Design the threaded guide of a small gas needle valve. It closes the front of the valve's seat body and carries the needle's screw thread.

From the seat body's front face inward, there is a bore of 11 mm, 2.5 deep, then an M10 x 1 thread to a depth of 10, then the needle's own 6 mm bore. All are cut on one axis. The stainless needle has an M5 x 0.5 thread, and its slender taper enters a 1 mm hole, so it must run true. Behind its thread is a collar just under 6 mm across, 11.5 mm inside the face when the valve just shuts. Opening must stop after five turns.

A 19 mm knob turns in front. Its back is 6 mm from the face when the valve just shuts, and comes 0.5 mm nearer if it is forced on. The gas is sealed off further in and pushes the needle outward with about 3 N. 400 a year, two to a machine.

What matters is that the needle's thread is in line with a 1 mm hole. A screw thread has play and doesn't centre well, so the M10 x 1 thread only holds the bonnet. A pilot of 10.96 mm in the 11 mm bore centres it. The pilot and both threads are turned in one chucking, so they share an axis.

The M5 x 0.5 thread runs the full 14 mm, which keeps the needle from tilting. Round it, 1.8 mm of wall remains at the relief of the outer thread.

The bonnet reaches 9 mm into the seat body. The needle's collar starts at 11.5 and meets the bonnet's end after 2.5 mm, which is the five turns asked for. No separate stop is needed.

The head is 14 mm across and 5 mm high, and still clears the knob by 0.5 mm when the needle is forced shut. Two flats 12 mm apart take a spanner.

Brass runs well against a stainless needle. It is nickel plated.

CAD program (build123d, mm):

```python
"""Bonnet. A pilot centres it in the needle's seat."""

from build123d import *

SIDES = (-1, 1)
PITCH = {2.5: 0.45, 3: 0.5, 4: 0.7, 5: 0.8, 6: 1}  # ISO 261
FINE_PITCH = 1
NEEDLE_THREAD = 5
NEEDLE_PLAY = 0.04
BONNET_D, BONNET_L, BONNET_FLATS, BONNET_FLATS_L = 14, 5, 12, 4
BONNET_THREAD, BONNET_DEPTH, BONNET_PILOT, BONNET_PILOT_L = 10, 9, 11, 2


def block(x0, x1, y0, y1, z0, z1, mode=Mode.ADD):
    with Locations(((x0 + x1) / 2, (y0 + y1) / 2, (z0 + z1) / 2)):
        Box(abs(x1 - x0), abs(y1 - y0), abs(z1 - z0), mode=mode)


def relief(d, pitch):
    """Diameter and width of the groove in which a thread runs out."""
    return round(d - 1.4 * pitch, 1), max(1.5, 2 * pitch)


def turned(*points, place=Location(), mode=Mode.ADD):
    """Revolves an outline of (diameter, z) about the z of place."""
    with BuildSketch(Plane(place * Plane.XZ.location)) as section:
        Polygon(*[(d / 2, z) for d, z in points], align=None)
    revolve(section.sketch, Axis(place), mode=mode)


def spanner_flats(across, z0, z1):
    for s in SIDES:
        block(-across, across, s * across / 2, s * across, z0, z1, Mode.SUBTRACT)


def threaded_end(d, length, pitch=None):
    """The outline of a thread that hangs from a shoulder at z = 0, from its chamfer to its relief."""
    root, width = relief(d, pitch or PITCH[d])
    return [(root, -length), (d, (d - root) / 2 - length), (d, -width), (root, -width), (root, 0)]


pilot, screw = BONNET_PILOT - NEEDLE_PLAY, threaded_end(BONNET_THREAD, BONNET_DEPTH - BONNET_PILOT_L, FINE_PITCH)
with BuildPart() as bonnet:
    turned((NEEDLE_THREAD, -BONNET_DEPTH), *[(d, z - BONNET_PILOT_L) for d, z in screw], (pilot, -BONNET_PILOT_L), (pilot, 0),
           (BONNET_D, 0), (BONNET_D, BONNET_L), (NEEDLE_THREAD, BONNET_L))
    spanner_flats(BONNET_FLATS, BONNET_L - BONNET_FLATS_L, BONNET_L)

result = bonnet.part
```
